This block gives an underwater vehicle most of its added lift: at least 1.7 kg in fresh water, at depths to 100 m. It lies in a cover with a room 190 mm wide, 320 mm long and 53 mm high, with 11 mm corners and a 6 mm radius round the roof. At mid-length the cover's sides curve in at a radius of 59 mm about points 137 mm from the centre. From the same centre, 13 mm bosses stand at ±41 mm across and ±56 and ±115 mm along, and air vents open at ±68 mm across and ±112 mm along. To balance other equipment, the lift must act about 15 mm to starboard and 10 mm ahead of centre. Yearly need: 40.

At 100 m the foam sees 10 bar, so I choose closed-cell PVC of 200 kg/m³, which crushes at about 50 bar. A lighter grade would lift more but risks shrinking at depth. It is milled from slab.

The block is 189 x 319 x 52.7 mm, a loose fit all round. Its top 5 mm steps in by 4 mm, which clears the roof's radius with a plain cutter. Holes of 14 mm pass the bosses and lead air up to the vents.

To shift the lift, foam is cut away to port and aft, from 36 mm off centre and 82 mm ahead of it. The cut is 46 mm deep and leaves a 6.7 mm floor. It removes about 0.6 litre and moves the centre of lift about 15 mm to starboard and 10 mm forward. Some 2.4 litres remain: 2.4 x 0.8 = 1.9 kg. The cut is also where each vehicle's final trim is made.

CAD program (FreeCAD, mm):

```python
"""Float core. The bow is -y, port is +x, and the underside is z = 0; x and y run from the cover's centre."""

import FreeCAD as App
import Part
from FreeCAD import Vector

FRAME_Y = (-56, 115)
COVER = (194, 324, 55)
COVER_WALL = 2
COVER_CORNER = 13
NOTCH_R = 57
COVER_SCREWS = [(x, y) for y in (*FRAME_Y, -FRAME_Y[0], -FRAME_Y[1]) for x in (-41, 41)]
COVER_VENTS = [(x, y) for y in (-112, 112) for x in (-68, 68)]
CORE_STEP, CORE_WELL_D, TRIM_X, TRIM_Y, TRIM_DEPTH = 5, 14, 36, -82, 46  # the foam is cut away to port until the vehicle floats level
LIFT_X = 137


def float_block(inset, height):
    """The cover's plan, inset and extruded up from z = 0, with all its upright edges rounded."""
    x, y = COVER[0] / 2 - inset, COVER[1] / 2 - inset
    block = Part.makeBox(2 * x, 2 * y, height, Vector(-x, -y, 0))
    notch = Part.makeCylinder(NOTCH_R + inset, height, Vector(LIFT_X, 0, 0))
    block = block.cut([notch, notch.rotated(Vector(0, 0, 0), Vector(0, 0, 1), 180)])
    corners = [e for e in block.Edges
               if abs(abs(e.CenterOfMass.x) - x) < 0.001 and abs(e.CenterOfMass.z - height / 2) < 0.001]
    return block.makeFillet(COVER_CORNER - inset, corners)


inset, height = COVER_WALL + 0.5, COVER[2] - COVER_WALL - 0.3
core = float_block(inset, height - CORE_STEP).fuse(float_block(inset + 4, height)).removeSplitter()

trim = Part.makeBox(120 - TRIM_X, 180 - TRIM_Y, height, Vector(TRIM_X, TRIM_Y, height - TRIM_DEPTH))
trim = trim.makeFillet(10, [e for e in trim.Edges
                            if abs(e.CenterOfMass.x - TRIM_X) < 0.001 and abs(e.CenterOfMass.y - TRIM_Y) < 0.001])
core = core.cut(trim)

wells = [Part.makeCylinder(CORE_WELL_D / 2, height, Vector(x, y, 0)) for x, y in COVER_SCREWS + COVER_VENTS]
core = core.cut(wells)

result = core
Part.show(result)
```
